This part binds and insulates a pack of five capacitor cans; 200,000 a year. Datum is the cans' closed ends, Y running back. The cans are 12.5 mm across (12.8 at most) and lie side by side at 12.8 mm pitch, 45 mm long. Behind them stand a live circuit board, from Y = 45.5 to 46.7, and soft padding to Y = 50.7; at the left end this is silicone, which covers the wires' joints and the first can's leads.

Eight 1.2 mm wires leave on the left as a bundle, between Y = 46.8 and 49.6 and 5.1 mm high; the plug is already on them. The right side of the board must be covered. The upper face needs a flat area of at least 50 x 27 mm for a label. The pack has to fit a space of 75 x 57 x 15 mm, and this part may add 3 g at most. The cells can't take long heating.

Three grams and about 2 mm of spare thickness rule out a stout case, so I use PVC shrink tube, 0.2 mm thick after shrinking. It adds 0.4 mm to the thickness, for 12.9 mm, and needs only a brief pass through hot air.

The tube runs along the row, so it slides on from the right and the wires with their plug stay outside. The bare pack measures at most 2 x (50.7 + 12.8) = 127 mm round. Tube of 70 mm lay-flat has 140 mm, which goes on loosely. To turn in over the board's right edge and onto the can, the film must still reach 6 mm past each side after shrinking, 76 mm in all, and PVC tube also draws in lengthwise by about a tenth. Cut to 85 mm, it stands 10 mm past each side and shrinks inwards there; it weighs about 2.7 g.

That leaves an oval opening 10 mm high on each side. The right one is 38 mm long and ends at Y = 44.3, still on the can, so the board is covered. The left one runs into a mouth 10 x 6 mm for the wires, and the film bulges round them to about 68 mm overall width. Over the middle of the cans the film spans the valleys flat, which gives the label its place.

The model, in CadQuery:

```python
"""Wrap. Y = 0 is the film's outer front, 0.2 mm ahead of the cans' closed ends."""

import cadquery as cq
from math import radians, sin, tan

CELLS, CELL_PITCH, CELL_D, CELL_L, CELL_EDGE = 5, 12.8, 12.5, 45, 1.0
CELL_R = CELL_D / 2
CELL_X = [(i - (CELLS - 1) / 2) * CELL_PITCH for i in range(CELLS)]
ROW = CELL_X[-1]
FILM, BACK_EDGE = 0.2, 0.8
DIMPLES = [(1.4, 56), (4, 40), (6.5, 20), (9, 6), (12, 0)]  # y, slope of the film between two cells
HOOD = [(41, 0, 0), (44, 6, 0.6), (47, 2, 2), (50, 0, 3.6), (53, 0, 5)]  # the same behind the label, and how far it stands out round the wires
OPENINGS, OPENING_H = [(-1, 27, 43), (1, 25.5, 38)], 10  # side, y and length of the tube's open ends; the right one stops on the can
MOUTH_Y, MOUTH_L, MOUTH_H = 45.4, 10, 6  # where the wires leave
BOARD_T = 1.2
SPACER_T = 0.5
STRIP_T = 4
BOARD_Y = FILM + CELL_L + SPACER_T
BOARD_BACK = BOARD_Y + BOARD_T
DEPTH = BOARD_BACK + STRIP_T + FILM


def across(y):
    """The workplane square to Y at y; its normal points to the front."""
    return cq.Workplane("XZ", origin=(0, y, 0))


def dimpled(y, film, slope, reach=0):
    """The pack's outline at y, `film` outside the cells; it sinks between them at `slope`, and the wires push it out by `reach` on the left."""
    r = CELL_R + film
    crown = CELL_R * sin(radians(DIMPLES[0][1])) + film * sin(radians(slope))
    low = r - crown * tan(radians(slope / 2))
    points = [(-ROW, r), *[(x + dx, low) for x in CELL_X[:-1] for dx in (crown, CELL_PITCH - crown)], (ROW, r)]
    points = [cq.Vector(*point) for point in points]
    half, way = [], cq.Vector(1, 0)
    for a, b in zip(points, points[1:]):
        half.append(cq.Edge.makeTangentArc(a, way, b) if slope else cq.Edge.makeLine(a, b))
        way = half[-1].tangentAt(1)
    right = cq.Edge.makeTangentArc(cq.Vector(ROW, r), cq.Vector(1, 0), cq.Vector(ROW, -r))

    def turned(edge):
        return edge.rotate(cq.Vector(0, 0, 0), cq.Vector(0, 0, 1), 180)

    if reach:
        left = cq.Edge.makeEllipse(r + reach, r, pnt=cq.Vector(-ROW, 0, 0), angle1=90, angle2=270)
    else:
        left = turned(right)
    outline = cq.Wire.assembleEdges([*half, right, *[turned(edge) for edge in half], left])
    plane = across(y)
    return plane.newObject([outline.moved(cq.Location(plane.plane))]).toPending()


def pack_form(film):
    """The solid that the wrap's inside (film = 0) or outside (film = FILM) encloses."""
    front = (
        dimpled(DIMPLES[0][0], film, DIMPLES[0][1])
        .extrude(DIMPLES[0][0] - FILM + film)
        .faces("<Y")
        .edges()
        .fillet(CELL_EDGE + film)
    )
    dimples = cq.Solid.makeLoft([dimpled(y, film, slope).val() for y, slope in DIMPLES])
    label = dimpled(DIMPLES[-1][0], film, 0).extrude(DIMPLES[-1][0] - HOOD[0][0])
    hood = cq.Solid.makeLoft([dimpled(y, film, slope, reach).val() for y, slope, reach in HOOD])
    behind = across(DEPTH - FILM + film).rect(2 * CELLS * CELL_PITCH, 4 * CELL_D).extrude(-CELL_L)
    return (
        front.union(cq.Workplane(obj=dimples))
        .union(label)
        .union(cq.Workplane(obj=hood))
        .cut(behind)
        .faces(">Y")
        .edges()
        .fillet(BACK_EDGE + film)
    )


wrap = pack_form(FILM).cut(pack_form(0))
for side, y, length in OPENINGS:
    opening = (
        cq.Workplane("YZ", origin=(side * ROW, 0, 0))
        .center(y, 0)
        .ellipse(length / 2, OPENING_H / 2)
        .extrude(side * CELL_D)
    )
    if side < 0:
        mouth = (
            cq.Workplane("YZ", origin=(side * ROW, 0, 0))
            .center(MOUTH_Y, 0)
            .rect(MOUTH_L, MOUTH_H)
            .extrude(side * CELL_D)
            .edges("|X")
            .fillet(MOUTH_H / 4)
        )
        opening = opening.union(mouth)
    wrap = wrap.cut(opening)

result = wrap
```
